- Lower front rail of a tensile tester's cabinet, between two corner posts whose facing sides are 663.8 mm apart.
- Datum: middle of its length, on its centreline. The top face lies 38.1 mm above the underside; the posts are 38.1 mm deep, and the rail is flush with them.
- A sheet floor lies flat on the top face, held by M4 screws at ±200 mm, 11 mm behind the centreline. Its front edge is 4 mm behind the centreline. Nothing may stand proud under it.
- Two doors turn on upright M5 pivot screws at ±308.9 mm, 9 mm in front of the centreline.
- Two castor bars join the rear face at its lower edge, centred at ±293.8 mm. Each brings up to 1 kN while the machine is rolled.
- 150 a year, indoors.

Rolling is the only real load. Each castor bar pushes with 1 kN, 38 mm from a post, which makes 38 N m. A 38.1 mm square tube with a 2 mm wall carries that at about 12 MPa, and it matches the posts' depth, so the front is flush. S235 is cheap and welds to posts and bars.

The screws decide the details. A 2 mm wall holds fewer than three turns of M4 or M5, so all four places take blind rivet nuts, set from outside because the tube is closed.

Under the floor the two 6 mm holes are countersunk to 7.2 mm, and the nuts' heads sink flush. The pivots get plain 7 mm holes for M5 nuts with a flat head. Only the top wall is drilled, so the rail is sawn to 663.8 mm and drilled from one side.

The part in build123d (millimetres):

```python
"""Front sill, in the machine's place: the origin is on the tester's load axis at ground level, and -y is the front.
The middle of the rail's centreline lies at (0, -190.95, 89.05)."""

from build123d import *

PANEL = 1.21
UP = (0, 0, 1)
DOWN = (0, 0, -1)
RIGHT = (1, 0, 0)
AFT = (0, 1, 0)
SIDES = (-1, 1)
TUBE, TUBE_WALL, TUBE_R, TOP_RAIL = 38.1, 2, 3, 44.45
CAB_X, CAB_FRONT, CAB_BOTTOM, CAB_TOP = 370, -210, 70, 480
CAB_REAR = 270
FRONT_Y = CAB_FRONT + TUBE / 2
REAR_Y = CAB_REAR - TUBE / 2
MID_Y = (CAB_FRONT + CAB_REAR) / 2
OPEN_X = CAB_X - TUBE
SILL, LINTEL = CAB_BOTTOM + TUBE, CAB_TOP - TOP_RAIL
DOOR_GAP = 3
DOOR_T = 20
HINGE_IN = 20
HINGE_X = OPEN_X - DOOR_GAP - HINGE_IN
HINGE_Y = CAB_FRONT + DOOR_T / 2
SHELF_FRONT = -187
PANEL_LOW, PANEL_HIGH, COVER_LOW, COVER_HIGH = 89, 447, 470, 650  # rows of screws
RIVET_D = 7
FLUSH_D = 6
FLUSH_RIM = 7.2


def at(x=0, y=0, z=0, way=UP):
    """A place whose z points along way: out of the face, for a screw or its hole."""
    return Location(Plane((x, y, z), x_dir=AFT if abs(way[0]) == 1 else RIGHT, z_dir=way))


def on(points, z=0, way=UP):
    return [at(x, y, z, way) for x, y in points]


def within(frames, places):
    return [frame * place for frame in frames for place in places]


def boss(d, z0, z1, places=(Location(),), mode=Mode.ADD):
    with Locations(*[place * Pos(0, 0, (z0 + z1) / 2) for place in places]):
        Cylinder(d / 2, z1 - z0, mode=mode)


def drill(places, d, depth):
    boss(d, -depth, 0, places, Mode.SUBTRACT)


BOTH = [Rot(0, 0, 180), Location()]  # left and right of the load axis
CAB_SIDES = [Pos(0, MID_Y) * side for side in BOTH]
HINGES = [at(s * HINGE_X, HINGE_Y, z, way) for s in SIDES for z, way in ((SILL, UP), (LINTEL, DOWN))]
SCREW_ROW = (-270, 0, 270)
SHELF_HOLES = [(x, y) for y in (SHELF_FRONT + 7, REAR_Y) for x in (-200, 200)]
SIDE_HOLES = [at(CAB_X + PANEL, y, z, RIGHT) for z in (PANEL_LOW, PANEL_HIGH) for y in (-170, 0, 170)]
REAR_HOLES = [at(x, CAB_REAR + PANEL, z, AFT) for z in (PANEL_LOW, PANEL_HIGH) for x in SCREW_ROW]
COVER_HOLES = [at(x, CAB_REAR + PANEL, z, AFT) for z in (COVER_LOW, COVER_HIGH) for x in SCREW_ROW]
UNDER_PANEL = [at(z=-PANEL)]
FLUSH_NUTS = {  # by the rail that they are set in
    "Front sill-1": on(SHELF_HOLES[:2], SILL),
    "Front lintel-1": on(SHELF_HOLES[:2], LINTEL, DOWN),
    "Rear sill-1": on(SHELF_HOLES[2:], SILL) + within(REAR_HOLES[:3], UNDER_PANEL),
    "Rear lintel-1": on(SHELF_HOLES[2:], LINTEL, DOWN) + within(REAR_HOLES[3:] + COVER_HOLES[:3], UNDER_PANEL),
    **{f"Side {rail}-{k}": within([side], within(holes, UNDER_PANEL)) for k, side in enumerate(CAB_SIDES, 1) for rail, holes in (("sill", SIDE_HOLES[:3]), ("lintel", SIDE_HOLES[3:]))},
}


def box_section(w, h, plane):
    with BuildSketch(plane, mode=Mode.PRIVATE) as sketch:
        RectangleRounded(w, h, TUBE_R)
        RectangleRounded(w - 2 * TUBE_WALL, h - 2 * TUBE_WALL, TUBE_R - TUBE_WALL, mode=Mode.SUBTRACT)
    return sketch.sketch


def flush_seats(places):
    drill(places, FLUSH_D, TUBE_WALL)
    with Locations(*places):
        Cone(FLUSH_D / 2, FLUSH_RIM / 2, (FLUSH_RIM - FLUSH_D) / 2, align=(Align.CENTER, Align.CENTER, Align.MAX), mode=Mode.SUBTRACT)


y = FRONT_Y
top = False

height, face, way = (TOP_RAIL, LINTEL, DOWN) if top else (TUBE, SILL, UP)
with BuildPart() as part:
    extrude(box_section(TUBE, height, Plane(at(0, y, face - way[2] * height / 2, RIGHT))), OPEN_X, both=True)
    flush_seats(FLUSH_NUTS[f"{'Front' if y == FRONT_Y else 'Rear'} {'lintel' if top else 'sill'}-1"])
    if y == FRONT_Y:
        drill(HINGES, RIVET_D, TUBE_WALL)

result = part.part
```
